A stiff hoop, 107 mm outside and 55 mm wide, holds a performer's arm in a mechanical frame; it runs 204° round the back of the arm and is open at the front. This part covers the hoop and closes the front, for arms 290 to 340 mm round, and the wearer must open it with his other, gloved hand. It lies under the hoop's fixings at both sides, 180° apart: a pair of M5 studs 32 mm apart on some hoops, and M6 screws 40 mm apart on others. Hook and loop tape, 50 mm wide and good for 20 N/cm² in shear, is available. The closure must hold 260 N, and eight are made a year.

One leather band, 55 mm wide and 1.5 mm thick, does both jobs. It is cut flat and moulded over a form, which needs no costly tool. Because it passes under the fixings on both sides, the pull goes into the frame and not into a glue line.

Four slots take the fixings. Each is 6.6 mm wide and 10.6 mm long across the band, so one cover suits both spacings. Beside two slots 33.8 mm of leather remains, and 260 N gives 260 / (33.8 × 1.5) = 5 MPa.

At the front a tongue from one side lies under a strap from the other. They overlap by about 71 mm, and with 50 mm tape the lap holds 35.5 × 20 = 710 N. Letting the cuff out shortens it. The strap ends in a rounded 40 mm tab that stands off the cuff, so a gloved finger can get behind it and peel.

The model, in FreeCAD:

```python
"""Cuff cover."""

import math
import FreeCAD as App
import Part
from FreeCAD import Vector

SMALL = 25
M6_HOLE = 6.6
UPPER_CUFF_SCREWS = 32
UPRIGHT_SPACING = 135
FOREARM_CUFF_SCREWS = 40
CUFF_D, CUFF_WIDTH = UPRIGHT_SPACING - SMALL, 55
COVER = 1.5
HOOP_HORN = 12  # degrees ahead of each fixing
HOOP_ARC = (-HOOP_HORN, 180 + HOOP_HORN)
TAPE = 0.75
BACK_RADIUS, TONGUE_RADIUS = CUFF_D / 2 - COVER, 51.5  # inside the leather
STRAP_RADIUS = TONGUE_RADIUS + COVER + 2 * TAPE
TONGUE_ARC, STRAP_ARC = (194, 360 - HOOP_HORN), (HOOP_ARC[1], 270)
PULL_TAB, PULL_TAB_CORNER = 40, 20  # the strap's free end, which stands off the cuff for a gloved finger


def either_side(middle, pitch):
    return middle + pitch / 2, middle - pitch / 2


COVER_SLOT = (FOREARM_CUFF_SCREWS - UPPER_CUFF_SCREWS) / 2  # takes the screws of either cuff
COVER_SLOTS = either_side(0, (FOREARM_CUFF_SCREWS + UPPER_CUFF_SCREWS) / 2)
HORN = math.radians(HOOP_HORN)
LAP_OUT, LAP_AHEAD = (STRAP_RADIUS - TONGUE_RADIUS) / 2 / math.cos(HORN), (BACK_RADIUS - (STRAP_RADIUS + TONGUE_RADIUS) / 2) / math.sin(HORN)
BOTTOM = Vector(0, 0, -CUFF_WIDTH / 2)
LAP_CENTRE = BOTTOM + Vector(LAP_OUT, -LAP_AHEAD, 0)


def arc_points(centre, radius, arc):
    """The start, middle and end of an arc, from one angle to another."""
    angles = [math.radians(a) for a in (arc[0], (arc[0] + arc[1]) / 2, arc[1])]
    return [centre + Vector(radius * math.cos(a), radius * math.sin(a), 0) for a in angles]


def cover_side(out):
    """One side of the cover's outline, from the tongue's end to the pull tab's; out is from its inner side."""
    tongue = arc_points(LAP_CENTRE, TONGUE_RADIUS + out, TONGUE_ARC)
    back = arc_points(BOTTOM, BACK_RADIUS + out, HOOP_ARC)
    strap = arc_points(LAP_CENTRE, STRAP_RADIUS + out, STRAP_ARC)
    tab_end = LAP_CENTRE + Vector(PULL_TAB, -STRAP_RADIUS - out, 0)
    edges = [
        Part.Arc(*tongue).toShape(),
        Part.LineSegment(tongue[-1], back[0]).toShape(),
        Part.Arc(*back).toShape(),
        Part.LineSegment(back[-1], strap[0]).toShape(),
        Part.Arc(*strap).toShape(),
        Part.LineSegment(strap[-1], tab_end).toShape(),
    ]
    return edges, tongue[0], tab_end


def cover_slot(z):
    """A cutter along X for the slots on both sides of the cuff."""
    x, r = -CUFF_D, M6_HOLE / 2
    top, bottom = either_side(z, COVER_SLOT)
    wire = Part.Wire([
        Part.Arc(Vector(x, r, top), Vector(x, 0, top + r), Vector(x, -r, top)).toShape(),
        Part.LineSegment(Vector(x, -r, top), Vector(x, -r, bottom)).toShape(),
        Part.Arc(Vector(x, -r, bottom), Vector(x, 0, bottom - r), Vector(x, r, bottom)).toShape(),
        Part.LineSegment(Vector(x, r, bottom), Vector(x, r, top)).toShape(),
    ])
    return Part.Face(wire).extrude(Vector(2 * CUFF_D, 0, 0))


inner, inner_tongue, inner_tab = cover_side(0)
outer, outer_tongue, outer_tab = cover_side(COVER)
tab_edge = Part.LineSegment(inner_tab, outer_tab).toShape()
tongue_edge = Part.LineSegment(outer_tongue, inner_tongue).toShape()
outline = Part.Wire(inner + [tab_edge] + outer[::-1] + [tongue_edge])
cover = Part.Face(outline).extrude(Vector(0, 0, CUFF_WIDTH))

tab_corners = [
    e for e in cover.Edges
    if abs(e.CenterOfMass.x - inner_tab.x) < 0.01 and abs(e.Length - COVER) < 0.01
]
cover = cover.makeFillet(PULL_TAB_CORNER, tab_corners)

for z in COVER_SLOTS:
    cover = cover.cut(cover_slot(z))

result = cover
Part.show(result)
```
